The robot's weight reaches its track belts through small wheels, ten to a machine. They roll on the belt's toothed inside.
- Belt: T5 teeth, 32 mm wide, with a guide rib 6 wide and 4 high along its middle; 3 mm thick under the wheel.
- Bearings: two of 8 × 22 × 7 mm on a fixed axle.
- Width: 34 mm between the axle's spacer rings, with a little end float.
- Height: a larger wheel turns right above the foremost one, its underside 57 mm over the ground.
- Load: up to 500 N across the axle. The rib also takes side force in turns.
- Water and grit. 25,000 a year.

With 25,000 a year, the teeth should come free. The wheel is a slice of aluminium extrusion that already has its 28 T5 grooves and a 19 mm bore; a lathe does the rest.

Twenty-eight teeth make it 43.7 mm across. On 3 mm of belt its top is at 46.7, which leaves 10 mm under the larger wheel. A big wheel rolls more easily over edges, but 34 teeth would leave less than 1 mm.

It is 33.8 mm wide, for 0.2 of float. Each end is bored 7 mm deep to 21.985, a light press for the bearing, and the 19 mm bore leaves a 1.5 mm shoulder behind it. Bearings at the very ends resist tilting best.

A groove 6.6 wide and 4.5 deep round the middle clears the belt's rib and guides it sideways.

The model, in FreeCAD:

```python
"""Road wheel."""

import math
import FreeCAD as App
import Part
from FreeCAD import Vector

PITCH = 5
PITCH_LINE = 0.42
GROOVE_H = 1.95
GROOVE_W = 3.32
RIB_GROOVE = (6.6, 4.5)
ROLLER_TEETH = 28
ROLLER_W = 33.8
ROLLER_BORE = 19
ROLLER_R = ROLLER_TEETH * PITCH / math.tau - PITCH_LINE
ROLLER_BEARING = (8, 22, 7, 12.5)
ROLLER_SEAT = ROLLER_BEARING[1] - 0.015  # N7


def tooth_form(width, height, flank):
    """A belt's tooth or a wheel's groove: width is at x = 0, and it narrows toward -x."""
    slope = math.tan(math.radians(flank))
    return [(0.4, -width / 2 - 0.4 * slope), (0.4, width / 2 + 0.4 * slope), (-height, width / 2 - height * slope), (-height, height * slope - width / 2)]


def grooves(teeth, radius, width):
    """The T5 grooves of a wheel, one of them on +x."""
    points = [Vector(radius + x, y, 0) for x, y in tooth_form(GROOVE_W, GROOVE_H, 25)]
    groove = Part.Face(Part.makePolygon(points + points[:1])).extrude(Vector(0, 0, width))
    return [groove.rotated(Vector(0, 0, 0), Vector(0, 0, 1), i * 360 / teeth) for i in range(teeth)]


def rib_groove(radius, width):
    """The groove for the belt's guide rib, round the middle of a wheel."""
    base = Vector(0, 0, (width - RIB_GROOVE[0]) / 2)
    outer = Part.makeCylinder(radius + 1, RIB_GROOVE[0], base)
    return outer.cut(Part.makeCylinder(radius - RIB_GROOVE[1], RIB_GROOVE[0], base))


seat, depth = ROLLER_SEAT, ROLLER_BEARING[2]
roller = Part.makeCylinder(ROLLER_R, ROLLER_W)
roller = roller.cut(grooves(ROLLER_TEETH, ROLLER_R, ROLLER_W))
roller = roller.cut(Part.makeCylinder(ROLLER_BORE / 2, ROLLER_W))
roller = roller.cut(Part.makeCylinder(seat / 2, depth))
roller = roller.cut(Part.makeCylinder(seat / 2, depth, Vector(0, 0, ROLLER_W - depth)))
rims = [
    e for e in roller.Edges
    if isinstance(e.Curve, Part.Circle)
    and abs(e.Curve.Radius - seat / 2) < 0.01
    and abs(e.Curve.Center.z - ROLLER_W / 2) > ROLLER_W / 2 - 1
]
roller = roller.makeChamfer(0.5, rims)
roller = roller.cut(rib_groove(ROLLER_R, ROLLER_W))

result = roller
Part.show(result)
```
